People on the ground must see a drone's corners at dusk. At the end of each arm, green LEDs stand in an upright row behind a wall. This part covers them.

- The wall's outside is a cylinder of 37.5 mm radius about the motor axis.
- It has a recess with round ends, 28 x 12 mm, long side upright. The recess floor lies 36 mm from the axis.
- Through that floor goes a hole of 25.6 x 9.6 mm, 2 mm deep.
- The LED board's face is 31.1 mm from the axis.
- Light should leave to the sides as well as straight out.
- Rain must not get in past it. 400 a year.

To throw light sideways, the part has to stand out of the wall. Its tip is 41.5 mm from the motor axis, 4 mm proud, and its front edge is rounded at 3 mm, so there is no sharp corner to chip.

The body measures 27.8 x 11.8 mm and leaves 0.1 mm all round for adhesive. A spigot of 25.4 x 9.4 mm enters the hole and centres it. Between the two, a shoulder 1.2 mm wide rests on the recess floor and gives the bond a closed path against rain. The spigot is 1.5 mm long and ends 3.4 mm short of the board, clear of the LEDs.

Clear green resin, printed, gives a dense, light-passing piece without a mould.

The part in CadQuery (millimetres):

```python
"""Lens."""

import cadquery as cq

LENS_L, LENS_W, LENS_Z, LENS_X, LENS_TIP = 28, 12, -5, 36, 41.5


def lens_slot(x, less=0):
    return cq.Workplane("YZ", origin=(x, 0, LENS_Z)).slot2D(
        LENS_L - less, LENS_W - less, 90
    )


def make_lens():
    lens = lens_slot(LENS_X, 0.2).extrude(LENS_TIP - LENS_X)
    lens = lens.faces(">X").edges().fillet(3)
    return lens.union(lens_slot(LENS_X, 2.6).extrude(-1.5))


result = make_lens()
```
